Design the forearm of a welding robot. The datum is the wrist centre; x runs back to the elbow, y across, z up.

At x = 444 it meets a 130 mm flange with a 74 mm spigot 4 mm long, eight tapped M5 holes on a 118 mm circle, in pairs 12 degrees either side of the y and z axes, and a slot for a 6 mm dowel on a 112 mm circle, midway between +y and -z. At the front, an 80 mm wide wrist bends 130 degrees up and down about y. Its reducer sits at the near side: flange 79 mm, case 63, six M4 on a 71 mm circle, with the flange bearing inward on a seat at y = -49. A 65 by 7 mm bearing steadies the far side.

Two motors with 40 mm square bodies, 90 mm long, lie across the arm inside, at x = 115 and 160, one from each side. Their belts run outside under covers. Their sockets need access from below, and four 4.5 mm leads come from the elbow along the axis. To set the joints at both ends to zero, a gauge's pins need a 3 mm hole, 4 mm deep, in the flange's rim at +y and another on top of the near cheek at x = 0.

Wrist and load weigh 9 kg, with 12 N m more from the tool. The arm must be light and stiff. 300 a year.

A hollow link that holds motors and leads is a cored casting. I choose A356, aged to T6, in sand.

The motors set the thick part. Side faces 102 mm apart leave a room 84 mm wide; each 90 mm motor starts at one face and ends about 3 mm short of the opposite inner wall. Windows of 48 by 44 mm let them in, and a hatch opening of 88 by 64 mm underneath reaches their sockets.

In front, two cheeks 10 mm thick form a fork. Its inner faces are milled 82 mm apart, since the wrist swings between them with only 1 mm a side, closer than a casting can hold.

Behind the motors only leads pass, so the arm necks to a tube of about 86 mm outside and 70 inside. Even if it were that slim all along, 88 N at the wrist would bend it 88 × 444³ / (3 × 70,000 × 1.5 × 10⁶) = 0.024 mm, and the tool's 12 N m another 0.011 mm. It then widens to a 10 mm flange with a 74 mm centring bore.

The model, in build123d:

```python
"""Forearm."""

import math
from bisect import bisect
from collections import namedtuple
from functools import cache
from itertools import accumulate
from build123d import *

ELBOW_RISE = 115
FOREARM = 630
CLEAR = {3: 3.4, 4: 4.5, 5: 5.5, 6: 6.6, 8: 9, 10: 11, 12: 13.5, 16: 18, 25: 25.5, 32: 32.5}
TIGHT = 0.02  # off the bore of a pressed pin or bearing ring
LEAD = 0.5  # lead-in chamfer
DRAFT = 1.2
Holes = namedtuple("Holes", "face points size depth")  # the face's normal points out of the metal


def ring_of(diameter, count, start=0):
    return [(diameter / 2 * math.cos(a), diameter / 2 * math.sin(a)) for a in (math.radians(start + 360 * k / count) for k in range(count))]


def corners(width, height, x=0, y=0):
    return [(x + i * width / 2, y + j * height / 2) for i, j in ((-1, -1), (1, -1), (1, 1), (-1, 1))]


def face_at(origin, normal, x=None):
    return Plane(origin, x_dir=x or ((0, 1, 0) if abs(normal[0]) > 0.99 else (1, 0, 0)), z_dir=normal)


def facing(plane, z):
    """The plane at height z over another, looking back at it."""
    return Plane(plane.origin + plane.z_dir * z, x_dir=plane.x_dir, z_dir=-plane.z_dir)


X, Y, Z = (1, 0, 0), (0, 1, 0), (0, 0, 1)
FRONT = (-1, 0, 0)
NEAR = (0, -1, 0)
MARK_D, MARK_DEPTH = 3, 4


def zero_mark(face):
    return Holes(face, [(0, 0)], MARK_D, MARK_DEPTH)


Wave = namedtuple("Wave", "flange flange_t pilot pilot_l case case_top circle screw count out out_z out_circle out_count shaft shaft_l bore ratio")
WRIST_GEAR = Wave(79, 6, 48, 4, 63, 26.5, 71, 4, 6, 44, 29, 24, 6, 8, 12.5, 0, 50)
B6810 = (50, 65, 7)
J4_SEAT = face_at((-152, 0, ELBOW_RISE), FRONT, Z)
ROLL_FLANGE_D, ROLL_FLANGE_Z, ROLL_SPIGOT, ROLL_SPIGOT_L = 130, (18.5, 34), 74, 4
FOREARM_CIRCLE = ring_of(118, 4, -12) + ring_of(118, 4, 12)  # in pairs, where a straight driver passes the fork's flats
FOREARM_PIN_CIRCLE, FOREARM_PIN_TURN, FOREARM_PIN_D = 112, 135, 6
FOREARM_END = FOREARM + J4_SEAT.origin.X - ROLL_FLANGE_Z[1]
FOREARM_FLANGE_T, FOREARM_NECK, FOREARM_GROOVE = 10, 48, 5
NOSE_R, CHEEK_IN, CHEEK_OUT, FORK_ROOT, FORK_R, FOREARM_STOCK = 52, 41, 51, 88, 10, 2
FORK = (-NOSE_R - 2 * FORK_R, -CHEEK_IN, FORK_ROOT, CHEEK_IN, FORK_R)  # milled, as the wrist swings close between the cheeks
FOREARM_ROWS = [(x, -w, w, -h, h, n, 0) for x, w, h, n in (
    (-NOSE_R, 62, 53, 5), (10, 62, 53, 5), (170, 62, 53, 5), (210, 60, 50, 4.6), (252, 50, 45, 3), (292, 43, 43, 2), (360, 44, 44, 2), (FOREARM_END - 6, 46, 46, 2))]
FOREARM_ROOM = [(x, -w, w, -h, h, n, 0) for x, w, h, n in (
    (FORK_ROOT + 5, 42, 44, 5), (170, 42, 44, 5), (210, 42, 41, 4.2), (252, 40, 37, 2.7), (292, 35, 35, 2), (360, 36, 36, 2), (FOREARM_END - 20, 35, 35, 2), (FOREARM_END + 40, 35, 35, 2))]
J5_SEAT = face_at((0, -55, 0), Y)
NEAR_CHEEK, FAR_CHEEK = face_at((0, -CHEEK_OUT, 0), NEAR), face_at((0, CHEEK_OUT, 0), Y)
J5_MOTOR_X, J6_MOTOR_X, MOTOR_WINDOW = 115, 160, (48, 44)
WRIST_SLOTS = [(-12, 28), (12, 28), (0, -28)]
Cover = namedtuple("Cover", "end screws")
NEAR_COVER, FAR_COVER = Cover(176, corners(92, 70, 108)), Cover(214, [(62, -35), (62, 35), (198, -28), (198, 28)])
J5_HOLES = Holes(facing(J5_SEAT, WRIST_GEAR.flange_t), ring_of(WRIST_GEAR.circle, WRIST_GEAR.count), WRIST_GEAR.screw, 11)
FOREARM_HOLES = Holes(face_at((FOREARM_END - FOREARM_FLANGE_T, 0, 0), FRONT, Z), FOREARM_CIRCLE, 5, FOREARM_FLANGE_T)
FOREARM_DOWEL = FOREARM_HOLES._replace(points=ring_of(FOREARM_PIN_CIRCLE, 1, FOREARM_PIN_TURN), size=FOREARM_PIN_D - TIGHT)
BELLY = facing(Plane.XY, -49)
HATCH_FLAT = (88, -56, 228, 56, 8)
HATCH_OPENING = (100, -32, 188, 32, 8)
HATCH_HOLES = Holes(BELLY, corners(72, 74, 144), 4, 10)
FOREARM_MARKS = [zero_mark(face_at((FOREARM_END - FOREARM_FLANGE_T / 2, ROLL_FLANGE_D / 2, 0), Y)), zero_mark(face_at((0, -45, 50.5), Z))]
CHEEKS = ((NEAR_CHEEK, J5_MOTOR_X, NEAR_COVER), (FAR_CHEEK, J6_MOTOR_X, FAR_COVER))


def plate_holes(cheek, motor_x):
    return Holes(cheek, [(motor_x + u, v) for u, v in WRIST_SLOTS], 4, 12)


def cover_holes(cheek, cover):
    return Holes(cheek, cover.screws, 4, 16)


def outline(points):
    return Face(Wire.make_polygon([(*p, 0) for p in points]))


def rounded_box(x0, y0, x1, y1, radius):
    sketch = outline([(x0, y0), (x1, y0), (x1, y1), (x0, y1)])
    return sketch.fillet_2d(radius, sketch.vertices()) if radius else sketch


def centred(width, height, radius=0, x=0, y=0):
    return rounded_box(x - width / 2, y - height / 2, x + width / 2, y + height / 2, radius)


def disc(diameter, x=0, y=0):
    return Face(Wire.make_circle(diameter / 2, Plane((x, y, 0))))


def lathe(profile, on=Plane.XY, mode=Mode.ADD):
    """Revolves corners (r, z), or (r, z, fillet), about the plane's normal."""
    sketch = outline([p[:2] for p in profile])
    for r, z, radius in (p for p in profile if len(p) > 2):
        sketch = sketch.fillet_2d(radius, [sketch.vertices().sort_by_distance((r, z, 0))[0]])
    revolve(on.location * Rot(90, 0, 0) * sketch, Axis(on.origin, on.z_dir), mode=mode)


def pad(sketch, start, end, on=Plane.XY, mode=Mode.ADD):
    extrude(on.offset(start) * sketch, end - start, dir=on.z_dir, mode=mode)


def pocket(sketch, start, end, on=Plane.XY):
    pad(sketch, start, end, on, Mode.SUBTRACT)


def drafted(sketch, start, end, on=Plane.XY, mode=Mode.ADD, angle=DRAFT):
    """An extrusion that narrows from start to end."""
    face = on.offset(start) * sketch
    if face.normal_at().dot(on.z_dir) * (end - start) < 0:
        face = -face
    extrude(face, abs(end - start), taper=angle, mode=mode)


def bore(holes, diameter, depth, above=0):
    extrude([holes.face.offset(above) * disc(diameter, *p) for p in holes.points], depth + above, dir=-holes.face.z_dir, mode=Mode.SUBTRACT)


def tap(holes):
    bore(holes, holes.size, holes.depth, above=0.5)


def drill(holes):
    bore(holes, CLEAR[holes.size], holes.depth + 0.5, above=0.5)


def plain_hole(holes):
    bore(holes, holes.size, holes.depth, above=1.5)


def steps(*stations):
    """The profile of a stepped bore, from (diameter, z from, z to) in order along the axis."""
    return [(0, stations[0][1]), *(p for d, a, b in stations for p in ((d / 2, a), (d / 2, b))), (0, stations[-1][2])]


def lead_in(diameter, z, inward, on=Plane.XY):
    """Chamfers the mouth of a bore; inward is the way along z into it."""
    lathe([(0, z), (diameter / 2 + LEAD, z), (diameter / 2, z + inward * LEAD), (0, z + inward * LEAD)], on, Mode.SUBTRACT)


def section(x, y0, y1, z0, z1, n, mid, slope):
    """A link's outline across x: y0 to y1 wide at the parting mid, z0 to z1 high, n for how full; both halves lean in by the draft."""
    y, half, edges = (y0 + y1) / 2, (y1 - y0) / 2, []
    for high, power in zip((z1 - mid, z0 - mid), n):
        lean = min(slope * abs(high), 0.6 * half)
        turns = [k * math.pi / 400 for k in range(401)]
        rise = [abs(math.sin(t)) ** (2 / power) if 0 < k < 400 else 0 for k, t in enumerate(turns)]
        fine = [Vector(x, y + (half - lean * r) * math.copysign(abs(math.cos(t)) ** (2 / power), math.cos(t)), mid + high * r) for t, r in zip(turns, rise)]
        run = [0, *accumulate((b - a).length for a, b in zip(fine, fine[1:]))]
        spots = [(bisect(run, s := run[-1] * k / 16) - 1, s) for k in range(1, 16)]
        points = [fine[0], *(fine[i] + (fine[i + 1] - fine[i]) * ((s - run[i]) / (run[i + 1] - run[i])) for i, s in spots), fine[-1]]
        ways = [Vector(0, -lean, way * high).normalized() * (run[-1] / 16) for way in (1, -1)]
        edges.append(Edge.make_spline(points, ways, parameters=list(range(17)), scale=False))
    return Wire(edges)


def barrel_end(row, depth, about):
    """Rows that close an end over depth, as a barrel about "y" or "z"."""
    x, y0, y1, z0, z1, n, mid = row
    y, out = (y0 + y1) / 2, []
    for f in (0.12, 0.2, 0.3, 0.4, 0.5, 0.6, 0.7, 0.8, 0.87, 0.93, 0.97, 0.99, 1):
        fy, fz = (1, f) if about == "y" else (f, 1 - (1 - f) ** 4 * 1.3)
        out.append((x + depth * (1 - math.sqrt(1 - f * f)), y + (y0 - y) * fy, y + (y1 - y) * fy, mid + (z0 - mid) * fz, mid + (z1 - mid) * fz, n, mid))
    return out


def even(rows):
    """Rows at even steps, on curves that pass through the given ones and never overshoot them."""
    flat = [(*r[:5], *(r[5] if isinstance(r[5], tuple) else (r[5], r[5])), r[6]) for r in rows]
    gaps = [math.hypot(b[0] - a[0], max(abs(v - u) for u, v in zip(a[1:5], b[1:5]))) for a, b in zip(flat, flat[1:])]
    rates = [[(v - u) / h for u, v in zip(a, b)] for a, b, h in zip(flat, flat[1:], gaps)]
    slopes = [rates[0], *([2 * p * q / (p + q) if p * q > 0 else 0 for p, q in zip(a, b)] for a, b in zip(rates, rates[1:])), rates[-1]]
    out, count = [], min(max(round(sum(gaps) / 15), 14), 44)
    for i in range(count):
        s, k = i * sum(gaps) / (count - 1), 0
        while k < len(gaps) - 1 and s > gaps[k]:
            s, k = s - gaps[k], k + 1
        t, h = s / gaps[k], gaps[k]
        r = [(1 + 2 * t) * (1 - t) ** 2 * a + t * (1 - t) ** 2 * h * p + t * t * (3 - 2 * t) * b + t * t * (t - 1) * h * q for a, b, p, q in zip(flat[k], flat[k + 1], slopes[k], slopes[k + 1])]
        out.append((*r[:5], (r[5], r[6]), r[7]))
    return out


def sculpted(rows, start=None, end=None, at=Plane.XY):
    """A smooth solid along x through rows (x, y0, y1, z0, z1, n, mid); start and end are (depth, about) for a barrel end."""
    rows = (barrel_end(rows[0], *start) if start else rows[:1]) + rows[1:-1] + (barrel_end(rows[-1], -end[0], end[1])[::-1] if end else rows[-1:])
    rows = even(rows)
    near = [(rows[max(k - 1, 0)], rows[min(k + 1, len(rows) - 1)]) for k in range(len(rows))]
    steep = [min(math.hypot(1, max(abs(b[1] - a[1]), abs(b[2] - a[2])) / (b[0] - a[0])), 4) for a, b in near]
    return Solid.make_loft([at * section(*r, math.tan(math.radians(1.5)) * s) for r, s in zip(rows, steep)])


STOCK = 2.5
ROLL_AXIS = face_at((0, 0, 0), X)


@cache
def forearm_body():
    rim, back = ROLL_FLANGE_D / 2 + FOREARM_STOCK, FOREARM_END - FOREARM_FLANGE_T - FOREARM_STOCK
    with BuildPart() as part:
        add(sculpted(FOREARM_ROWS, start=(NOSE_R, "y")))
        with BuildPart(mode=Mode.PRIVATE) as flanks:
            for way in (1, -1):
                drafted(rounded_box(-90, -CHEEK_OUT - FOREARM_STOCK - 0.7, 500, CHEEK_OUT + FOREARM_STOCK + 0.7, 0), 0, way * 60)
        add(flanks.part, mode=Mode.INTERSECT)
        for way in (1, -1):
            drafted(rounded_box(-90, STOCK - CHEEK_IN, FORK_ROOT - STOCK, CHEEK_IN - STOCK, FORK_R - 1), 0, way * 60, mode=Mode.SUBTRACT, angle=-1)
        lathe([(0, back - 18), (42, back - 18), (FOREARM_NECK - 0.5, back - 3), (FOREARM_NECK + 3, back - 0.5), (rim, back + 0.5), (rim, FOREARM_END + FOREARM_STOCK - 0.5), (0, FOREARM_END + FOREARM_STOCK + 2.5)], ROLL_AXIS)
    return part.part


@cache
def forearm_core():
    with BuildPart() as part:
        add(sculpted(FOREARM_ROOM))
        for cheek, motor_x, _ in CHEEKS:
            pad(centred(MOTOR_WINDOW[0] - 4, MOTOR_WINDOW[1] - 4, 5.5, motor_x), -14, 25, cheek)
        x0, y0, x1, y1, corner = HATCH_OPENING
        drafted(rounded_box(x0 + 2, y0 + 2, x1 - 2, y1 - 2, corner), -14, 25, BELLY)
    return part.part


back, rim = FOREARM_END - FOREARM_FLANGE_T, ROLL_FLANGE_D / 2
with BuildPart() as part:
    add(forearm_body())
    add(forearm_core(), mode=Mode.SUBTRACT)
    pocket(rounded_box(*FORK), -60, 60)
    spigot = FOREARM_END - ROLL_SPIGOT_L - 1
    lathe([(0, spigot), (ROLL_SPIGOT / 2, spigot), (ROLL_SPIGOT / 2, FOREARM_END), (rim, FOREARM_END), (rim, back), (FOREARM_NECK, back), (FOREARM_NECK, back - FOREARM_GROOVE),
           (80, back - FOREARM_GROOVE), (80, FOREARM_END + 10), (0, FOREARM_END + 10)], ROLL_AXIS, Mode.SUBTRACT)
    lead_in(ROLL_SPIGOT, FOREARM_END, -1, ROLL_AXIS)
    drill(FOREARM_HOLES)
    plain_hole(FOREARM_DOWEL)
    pocket(rounded_box(*HATCH_FLAT), 0, 8, BELLY)
    pocket(rounded_box(*HATCH_OPENING), -14, 0, BELLY)
    tap(HATCH_HOLES)
    for holes in FOREARM_MARKS:
        plain_hole(holes)
    for cheek, motor_x, cover in CHEEKS:
        pocket(rounded_box(-80, -70, 300, 70, 0), 0, 10, cheek)
        pocket(centred(*MOTOR_WINDOW, 5.5, motor_x), -10.5, 0, cheek)
        tap(plate_holes(cheek, motor_x))
        tap(cover_holes(cheek, cover))
    lathe(steps((WRIST_GEAR.flange + 1, 0, WRIST_GEAR.flange_t), (WRIST_GEAR.case, WRIST_GEAR.flange_t, 16)), J5_SEAT, Mode.SUBTRACT)
    lead_in(WRIST_GEAR.case, WRIST_GEAR.flange_t, 1, J5_SEAT)
    tap(J5_HOLES)
    lathe(steps((WRIST_GEAR.case, -12, -B6810[2]), (B6810[1] - TIGHT, -B6810[2], 0)), FAR_CHEEK, Mode.SUBTRACT)
    lead_in(B6810[1], 0, -1, FAR_CHEEK)

result = part.part
```
